Cool one bridge rectifier on the input board of a server power supply. It sheds 10 W into fan air at 35 °C that flows along y.

Datum: the rectifier's mounting face is x 0, its centre line y 0, the board's surface z 0.
- Rectifier: 30 mm wide, 4.6 mm thick, from z 8 to 28, with an M3 screw hole at z 19. Its leads enter the board at x 2.7; their bare pads reach back to x 1.4.
- Metal at the board must stay 4 mm from those pads.
- Board: two 3.2 mm holes at x -5.6, y ±12.5, for M3 screws from the far side.
- Room: x -24 to 15, y -21 to 24, and 55 mm high.
- Keep the mounting face under 100 °C.
- Quantity: 60,000 a year.

Air flows along one direction, so a constant section with fins along it does the job: extruded 6063, sawn to 40 mm, drilled and tapped.

A 6 mm web stands behind the rectifier, thick enough for its M3 thread. Nine fins reach 13 mm back, and the top four also reach 13 mm forward, above the rectifier. Together they offer about 169 x 2 x 40 = 13,500 mm². At an assumed 15 W/m²K, 10 W raises that by 49 °C, to about 84 °C.

The web can't run straight down to the board, because it would end 1.4 mm from the live pads. Below z 3.5 only a foot remains, set back 2.6 mm, which gives the 4 mm asked for. The foot is 6 mm thick, with the two board screws central in it and 7.5 mm of thread.

Fins are 1.4 mm thick at 5 mm pitch; the 3.6 mm gaps are easy for the extrusion die.

CAD program (CadQuery, mm):

```python
"""Bridge sink."""

import cadquery as cq

SINK_H = 48
SINK_WEB = 6
FINS = 9
FIN_T = 1.4
FIN_PITCH = 5
FIN_L = 13
BRIDGE_SINK_L = 40
STEP, STEP_H = 2.6, 3.5  # a sink's foot stands back, 4 mm from the pads of its power parts
SEAT_PITCH = 25
SEAT_Z = 19
SINK_FEET = [(-STEP - SINK_WEB / 2, s * SEAT_PITCH / 2) for s in (-1, 1)]

length = BRIDGE_SINK_L

levels = [SEAT_Z + (k - 2.5) * FIN_PITCH for k in range(FINS)]

web = cq.Workplane("XY", origin=(-SINK_WEB, 0, STEP_H)).box(
    SINK_WEB, length, SINK_H - STEP_H, centered=(False, True, False)
)
foot = cq.Workplane("XY", origin=(-STEP - SINK_WEB, 0, 0)).box(
    SINK_WEB, length, levels[1], centered=(False, True, False)
)
sink = web.union(foot)

left = SINK_WEB + FIN_L
for z in levels:  # above the power parts, fins stand on both sides
    fin = (
        cq.Workplane("XY", origin=(-left, 0, z))
        .box(left + (FIN_L if z > 27 else -1), length, FIN_T, centered=(False, True, True))
        .edges("|Y")
        .fillet(0.5)
    )
    sink = sink.union(fin)

seat_hole = cq.Workplane("YZ", origin=(0, 0, SEAT_Z)).circle(1.5).extrude(-SINK_WEB)
foot_holes = (
    cq.Workplane("XY")
    .pushPoints(SINK_FEET)
    .circle(1.5)
    .extrude(7.5)
    .pushPoints(SINK_FEET)
    .circle(1.25)
    .extrude(9)
)

result = sink.cut(seat_hole).cut(foot_holes)
```
